A small indoor robot has two hub motors, and each motor's fixed axle has to be held in an aluminium carrier so that it can neither turn nor lift. The axle is 16 mm round with flats 12 mm apart. It lies in an open slot with its lower flat on the slot's floor, and its upper flat stands 0.5 mm above the carrier's top face; that face is 50 mm wide along the axle and has four M6 threads on a 36 mm square centred over it. The motor peaks at 12 N m in either direction, the flats end 27.5 mm outboard of the square's centre, where the axle is round again, the turning hub begins 31 mm outboard of that centre, and bearing flanges begin 44.5 mm away on either side across the axle; we need 2,000 a year for dry indoor use.

The axle's flat is 2 × √(8² − 6²) = 10.6 mm wide. To stop it rocking under 12 N m, the clamp must press with at least 12 / 0.0106 = 1.1 kN. A flat plate does this. It bears on the axle alone, because the 0.5 mm gap keeps it off the carrier.

With 2 kN in each screw, the plate bends over a lever of 18 − 5.3 = 12.7 mm. At 54 mm wide and 8 mm thick that gives 4,000 × 12.7 / (54 × 8² / 6) = 88 MPa. A 3 mm plate would see about 630 MPa and yield. S355 reaches its limit at about 8 kN a screw, so the tightening torque must be set below that.

The outline of 54 x 54 mm stays 4 mm clear of the hub and ends 0.5 mm short of the flats' end. It is square because the square hole pattern also takes the plate a quarter turn round: a side of 56 mm could then lie 0.5 mm onto the round axle, which stands 2 mm above the flat, and the plate would sit askew. At 54 mm both ways it fits either way. It is laser-cut, with four 6.6 mm holes drilled for the M6 screws, then tumbled and zinc plated.

The part in CadQuery (millimetres):

```python
"""Axle clamp, about the middle of its underside, which lies on the axle's upper flat; x runs along the axle."""

import cadquery as cq


CLEAR = {3: 3.4, 4: 4.5, 5: 5.5, 6: 6.6}
CARRIER = (50, 150, 30)
CLAMP_PITCH = 36
CLAMP_T = 8

result = (
    cq.Workplane("XY")
    .rect(CARRIER[0] + 4, CARRIER[0] + 4)  # square, like its hole pattern: it fits either way
    .extrude(CLAMP_T)
    .edges("|Z")
    .fillet(4)
    .faces(">Z")
    .workplane(origin=(0, 0, CLAMP_T))
    .rarray(CLAMP_PITCH, CLAMP_PITCH, 2, 2)
    .hole(CLEAR[6])
)
```
